- Ties the moving end of a small drag chain to a sliding work table, so that the chain follows the table.
- Datum: table top z = 0, table middle x = 0. The table's edge is at x = 150.
- Table: two M4 threads at x = 134, y = ±12.
- Chain end: a block from x = 152 to 194 and 32 long in y, its top at z = 20, its upper corners rounded at 2 mm. Two M4 threads in the top at x = 173, y = ±8.
- The table moves 410 mm along y at up to 500 mm/s. Allow 20 N from the chain in any direction.
- Dry workshop; hands pass close by when parts are loaded.
- 60 a year.

The chain end stands 20 mm above the table and just outside its edge, so the bracket is a Z: a foot on the table, a short upright and a lip over the chain end. One strip of 3 mm stainless, laser-cut and folded twice, does this without a tool. It is tumbled to take the edges off and needs no coat.

The upright's outer face is at x = 151, which leaves 1 mm to the chain end. The inside bend radius of 3 clears the block's rounded corner.

The strip is 40 wide, enough for the table screws 24 apart. With 20 N at the chain screws, the lip sees 20 × 23.5 / 60 = about 8 MPa, so it is amply strong. All four holes are 4.5 for M4, which takes up small errors in the folds.

CAD program (build123d, mm):

```python
"""Chain bracket."""

import math
from build123d import *

UP = Vector(0, 0, 1)
DOWN = Vector(0, 0, -1)
CLEAR = {3: 3.4, 4: 4.5, 5: 5.5, 6: 6.6, 8: 9, 10: 11, 12: 13.5}
BRACKET_T = 3
TABLE_X = 200
TABLE = 300
TABLE_T = 12
TABLE_UNDER = 83
Y_CHAIN = dict(w=38, h=22, r=41.5, pitch=16, fixed=240, moving=156)
Y_CHAIN_X = 373
CHAIN_END = 32
CHAIN_END_T = 10
CHAIN_SCREWS = (8, 24)
BRACKET_X, BRACKET_L, BRACKET_SCREWS = 134, 40, (-12, 12)
CUT = Mode.SUBTRACT


def spot(at=(0, 0, 0), z=UP, x=None, y=None):
    return Plane(Vector(at), x_dir=x if y is None else y.cross(z), z_dir=z).location


def outline(corners):
    """A sketch through corners (u, v) or (u, v, radius)."""
    runs = []
    for before, corner, after in zip([corners[-1], *corners], corners, [*corners[1:], corners[0]]):
        here, radius = Vector(*corner[:2]), corner[2] if len(corner) > 2 else 0
        a, b = (Vector(*before[:2]) - here).normalized(), (Vector(*after[:2]) - here).normalized()
        half = math.radians(a.get_angle(b)) / 2
        reach = radius / math.tan(half)
        runs.append((here + a * reach, here + (a + b).normalized() * (radius / math.sin(half) - radius), here + b * reach) if radius else (here,))
    edges = []
    for run, following in zip(runs, [*runs[1:], runs[0]]):
        if len(run) == 3:
            edges.append(Edge.make_three_point_arc(*run))
        if (run[-1] - following[0]).length > 1e-6:
            edges.append(Edge.make_line(run[-1], following[0]))
    return Face(Wire(edges))


def folded(line, t):
    """The section of a sheet that lies to the left of line, bent at an inside radius of one thickness."""
    points = [Vector(*p) for p in line]
    lefts = [UP.cross(b - a).normalized() for a, b in zip(points, points[1:])]
    near, far = [], []
    for point, a, b in zip(points, [lefts[0], *lefts], [*lefts, lefts[-1]]):
        turn, other = a.cross(b).Z, point + (a + b) * (t / (1 + a.dot(b)))
        radii = (0, 0) if abs(turn) < 1e-6 else (2 * t, t) if turn > 0 else (t, 2 * t)
        near.append((point.X, point.Y, radii[0]))
        far.append((other.X, other.Y, radii[1]))
    return near + far[::-1]


def prism(corners, start, end, plane=Plane.XY, mode=Mode.ADD):
    extrude(plane.offset(start) * outline(corners), end - start, dir=plane.z_dir, mode=mode)


def rods(points, way, d, length, mode=Mode.ADD):
    with Locations(*[spot(p, way) for p in points]):
        Cylinder(d / 2, length, align=(Align.CENTER, Align.CENTER, Align.MIN), mode=mode)


def cones(points, way, d, length):
    with Locations(*[spot(p, way) for p in points]):
        Cone(d / 2, 0, length, align=(Align.CENTER, Align.CENTER, Align.MIN), mode=CUT)


def drill(points, way, d, depth, blind=False, flat=False):
    rods(points, way, d, depth, CUT)
    if blind and not flat:
        cones([Vector(p) + way * depth for p in points], way, d, 0.3 * d)


CHAIN_RISE = 2 * Y_CHAIN["r"] + Y_CHAIN["h"] + CHAIN_END_T - TABLE_UNDER - TABLE_T

step, end = TABLE / 2 + 1, Y_CHAIN_X - TABLE_X
with BuildPart() as part:
    prism(folded([(BRACKET_X - 7, 0), (step, 0), (step, CHAIN_RISE), (end + 14, CHAIN_RISE)], BRACKET_T), -BRACKET_L / 2, BRACKET_L / 2, Plane.XZ)
    drill([(BRACKET_X, y, BRACKET_T) for y in BRACKET_SCREWS], DOWN, CLEAR[4], BRACKET_T)
    drill([(end, CHAIN_END / 2 - y, CHAIN_RISE + BRACKET_T) for y in CHAIN_SCREWS], DOWN, CLEAR[4], BRACKET_T)

result = part.part
```
